Design the two-finger trigger of a spray gun. The datum is its pivot axis; distances are in front of it and below it.

- Body at the pivot: 18 mm wide. A shouldered screw, 4.3 mm with an M3 end, crosses it. The trigger must turn freely, yet be fixed to the screw.
- Pull-link: it runs outside the trigger, 22.6 mm between its sides, on two M3 shoulder screws 2.5 mm in front and 21.5 mm below.
- Air bridge: part of the body, 12 mm wide, from 26.5 to 39 mm below. It passes through the trigger.
- Finger rest on the grip: its top is 91 mm below, starting 10 mm in front.
- Swing: 13.3 degrees back and 3.6 degrees forward of rest.

The link resists with 58 N at full pull, and the fingers should feel no more than 35 N. A hard squeeze is 120 N. Painters work it bare-handed, with thinner about. 20,000 a year.

A pressed channel, open at the back, suits this: two cheeks straddle the body and a rounded front meets the fingers. I use 1.5 mm S355 sheet, blanked, pressed, trimmed, tumbled, drilled and chrome plated. Trimming leaves sharp edges that would cut bare fingers, so tumbling rounds them to a radius of at least 0.3 mm; the model shows them square. At the pivot the cheeks stand 0.4 mm off the body on each side, and they clear the link by as much.

The blade narrows to 15 mm for the fingers. A ridge between them lies 66.5 mm below the pivot, so 58 N at the link becomes 58 × 21.5 / 66.5 = 19 N. A slot 15.5 mm wide lets the bridge through.

Under 120 N the worst section is at the link screws, where the cheeks are about 10.8 mm deep: 120 × 45 / 56 = 96 MPa.

One cheek has a 4.5 mm pivot hole and the other 3.1 mm. The screw's shoulder clamps only the second, so the channel is not squeezed on the body. All holes are drilled in line after tumbling, and only lightly deburred: round a 3.1 mm hole the screw's shoulder bears on a ledge just 0.6 mm wide, and a 0.3 mm radius would halve it.

The model, in FreeCAD:

```python
"""Trigger. Its pivot axis is at x = 62, z = 15; x runs back and z up."""

import math

import FreeCAD as App
import Part
from FreeCAD import Vector

HALF = 9  # of the body's thickness at the pivot
PIVOT, LINK_PIN = (62, 15), (59.5, -6.5)
SHEET = 1.5
SIDE_PLAY, PIN_HOLE, TAIL_HOLE = 0.4, 4.5, 3.1
CHEEK = HALF + SIDE_PLAY + SHEET
TRIGGER = [(58, 19, 4), (66.3, 19, 4), (66.3, -3, 25), (60, -20, 30), (53, -35.5, 60), (41.5, -67.5, 12), (25, -69.5), (25, -29), (42, -29), (55, -3, 25)]
BLADE = [(45, -14, 9, CHEEK), (43.5, -22, 9, CHEEK - 0.6), (41.5, -32, 10, 9), (39.5, -42, 11, 8), (37.5, -53, 12, 7.5),
         (35.5, -60, 20, 7.5), (33, -65, 36, 7.5), (28.5, -69.5, 55, 7.5)]
RIDGE, RIDGE_R, RIDGE_BEND = App.Placement(Vector(44, 0, -51.5), App.Rotation(Vector(0, 1, 0), 12)), 4, 3  # between the two fingers
NOTCH_Z, NOTCH = -28, 15.5  # where the bridge passes through


def rounded(outline):
    """The face inside an outline."""
    points = [Vector(p[0], 0, p[1]) for p in outline]
    corners = []
    for i, point in enumerate(points):
        if len(outline[i]) < 3:
            corners.append([point])
            continue
        radius = outline[i][2]
        back = (points[i - 1] - point).normalize()
        ahead = (points[(i + 1) % len(points)] - point).normalize()
        half_angle = back.getAngle(ahead) / 2
        reach = radius / math.tan(half_angle)
        middle = (back + ahead).normalize() * (radius / math.sin(half_angle) - radius)
        corners.append([point + back * reach, point + middle, point + ahead * reach])

    edges = []
    for i, corner in enumerate(corners):
        if len(corner) == 3:
            edges.append(Part.Arc(*corner).toShape())
        edges.append(Part.LineSegment(corner[-1], corners[(i + 1) % len(corners)][0]).toShape())
    return Part.Face(Part.Wire(edges))


def channel(inset):
    """The trigger's form, open at the back: its outside or, inset by the sheet, its inside."""
    sections = []
    for x, z, slope, half in BLADE:
        side = half - inset
        plane = App.Placement(Vector(x, 0, z), App.Rotation(Vector(0, 1, 0), slope))
        start, front, end, back_end, back_start = [
            plane.multVec(Vector(u, v, 0))
            for u, v in [(half, side), (inset, 0), (half, -side), (28, -side), (28, side)]
        ]
        arc = Part.Arc(start, front, end).toShape()
        lines = Part.makePolygon([end, back_end, back_start, start]).Edges
        sections.append(Part.Wire([arc] + lines))
    top = Part.Face(sections[0]).extrude(Vector(0, 0, 42))
    ridge = Part.makeTorus(RIDGE_R, RIDGE_BEND - inset)
    ridge.Placement = RIDGE
    return Part.makeLoft(sections, True, False, False, 8).fuse(top).fuse(ridge)


profile = rounded(TRIGGER).translated(Vector(0, -2 * CHEEK, 0)).extrude(Vector(0, 4 * CHEEK, 0))

notch_side, notch_bend = NOTCH / 2, NOTCH_Z + NOTCH / 2
notch_start, notch_end = Vector(0, -notch_side, notch_bend), Vector(0, notch_side, notch_bend)
notch_arc = Part.Arc(notch_start, Vector(0, 0, NOTCH_Z), notch_end).toShape()
notch_lines = Part.makePolygon([
    notch_end,
    Vector(0, notch_side, -NOTCH_Z),
    Vector(0, -notch_side, -NOTCH_Z),
    notch_start,
]).Edges
notch = Part.Face(Part.Wire([notch_arc] + notch_lines)).extrude(Vector(PIVOT[0], 0, 0))

tail_holes = [
    Part.makeCylinder(TAIL_HOLE / 2, 4 * CHEEK, Vector(x, -2 * CHEEK, z), Vector(0, 1, 0))
    for x, z in (PIVOT, LINK_PIN)
]
pin_hole = Part.makeCylinder(PIN_HOLE / 2, 2 * SHEET, Vector(PIVOT[0], -HALF, PIVOT[1]), Vector(0, -1, 0))

# Trimmed edges are drawn square; tumbling rounds them to 0.3 or more before the holes are drilled
result = channel(0).common(profile).cut(channel(SHEET)).cut(notch)
for hole in tail_holes + [pin_hole]:
    result = result.cut(hole)
result = result.removeSplitter()
Part.show(result)
```
